An exercise disc turns on 48 loose steel balls, 12 mm in diameter. When the disc is folded upright they would all run to the bottom. Design the part that keeps them spaced. Datum: the disc's axis, and the top of the lower grooved ridges.

- The balls run in three rings: 24 on a radius of 116 mm, 16 on 78 mm and 8 on 40 mm, evenly spaced.
- Ball centres are 4.2 mm above the datum.
- The upper ridges come down to 8.4 mm above it.
- A hub of 16 mm radius turns in the middle, and the lower pan's rim leaves room out to a radius of 133 mm.
- The part turns with the balls, at half the disc's speed, and carries no user weight.
- It runs dry and should be quiet.
- One per machine, 20,000 a year.

One piece must hold all three rings, since they turn together. I make a flat web, 2 mm thick, of three rings 8 mm wide joined by eight spokes. Because 24, 16 and 8 are all multiples of eight, each spoke meets a ball pocket on every ring, where the web is stiffest.

Round each ball stands a cup 6 mm high with a wall of about 2 mm. It reaches past the ball's centre at 4.2 mm, so the ball pushes on the wall and cannot climb over it. Above the cups, 2.4 mm stays free to the upper ridges. The pockets are 12.6 mm wide, so the balls roll with 0.3 mm of play a side.

Polypropylene is light, runs quietly against steel without grease, and moulds easily in this open shape. The flat underside is the mould's parting face, and the cups and pockets have draft away from it, so no slides are needed.

The part in CadQuery (millimetres):

```python
"""Ball cage. Keeps the balls spaced when the disc is folded up"""

from math import cos, radians, sin
import cadquery as cq

BALL_D, RACES = 12, {116: 24, 78: 16, 40: 8}  # radius and number of balls
BALLS = [(r * cos(radians(360 * k / n)), r * sin(radians(360 * k / n))) for r, n in RACES.items() for k in range(n)]

pocket = BALL_D / 2 + 0.3
cage = (
    cq.Workplane("XY")
    .polarArray((min(RACES) + max(RACES)) / 2, 0, 360, 8)
    .rect(max(RACES) - min(RACES), 8)
    .extrude(2)
)
for r in RACES:
    cage = cage.union(cq.Workplane("XY").circle(r + 4).circle(r - 4).extrude(2))

collar = cq.Solid.makeCone(pocket + 2, pocket + 1.8, 6)
hollow = cq.Solid.makeCone(pocket, pocket + 0.1, 6)
balls = cq.Workplane("XY").pushPoints(BALLS)
cage = cage.union(balls.eachpoint(lambda loc: collar.moved(loc)))
cage = cage.cut(balls.eachpoint(lambda loc: hollow.moved(loc)))

result = cage
```
